- Closes a bearing pocket from below, in the lift carriage of a wafer robot, and is the floor on which the bearing's cup rests and slides.
- Datum: the pocket's axis, at the carriage's underside; x toward the lift screw.
- Carriage: aluminium, 35 mm wide, pocket 29.5 mm across, M3 threads at (±13, ±13).
- Cup: bronze, 28 mm outside, 21 mm bore. It is greased and shifts up to 0.75 mm any way.
- Through the middle: a turning spacer, 16 mm across, which shifts with the cup. Its lock nut, 17 mm across flats, starts 3 mm below the datum.
- A ball nut, 18 mm across, hangs beside it at x 27.
- Load: 13 N from shaft, head and loaded blades and 34 N from a spring press the cup down.
- 60 a year, for clean room air.

The cup presses down with 13 + 34 = 47 N, which is nothing for a plate. What counts is a face on which bronze can slide for years. Greased 304 stainless sheet gives that and doesn't rust; the carriage's own aluminium would be a poor partner.

The plate is laser cut from 3 mm sheet, tumbled and passivated. It is 35 mm square, as wide as the carriage, and passes the ball nut with 0.5 mm to spare.

The 21 mm opening equals the cup's bore, so the cup, when centred, rests on its full ring. When the cup has shifted 0.75 mm, the turning spacer still clears the edge by 1.75 mm.

Four holes on 26 × 26 mm take countersunk M3 screws from below. The countersinks go about 1.7 mm deep and leave 1.3 mm of straight hole. They are drilled after the laser cutting.

The part in build123d (millimetres):

```python
"""Foot retainer. The foot cup rests on it, greased and free to shift sideways.

z = 0 is the plate's underside; the carriage's underside, the datum, is at z = 3.
"""

from build123d import *

UP = (0, 0, 1)
CLEAR = {2: 2.4, 3: 3.4, 4: 4.5, 5: 5.5}
COUNTERSINK = {3: 6.72}  # ISO 10642
PLATE_R = 3
CARRIAGE_W = 35
FOOT_LIP_D = 21
FOOT_RETAINER_HOLES = (26, 26)
RETAINER_T = 3


def at(point, way=UP, across=None):
    """A place whose z axis points along way, and whose x axis along across."""
    return Location(Plane(origin=point, x_dir=across, z_dir=way))


def corners(length, width=None):
    return [(u * length / 2, v * (width or length) / 2) for u in (-1, 1) for v in (-1, 1)]


def countersink(points, way, through):
    """Holes for countersunk M3 screws."""
    with Locations(*[at(point, -Vector(way)) for point in points]):
        CounterSinkHole(CLEAR[3] / 2, COUNTERSINK[3] / 2, through, 90)


with BuildPart() as retainer:
    with BuildSketch():
        RectangleRounded(CARRIAGE_W, CARRIAGE_W, PLATE_R)
        Circle(FOOT_LIP_D / 2, mode=Mode.SUBTRACT)
    extrude(amount=RETAINER_T)
    countersink([(x, y, 0) for x, y in corners(*FOOT_RETAINER_HOLES)], UP, RETAINER_T)

result = retainer.part
```
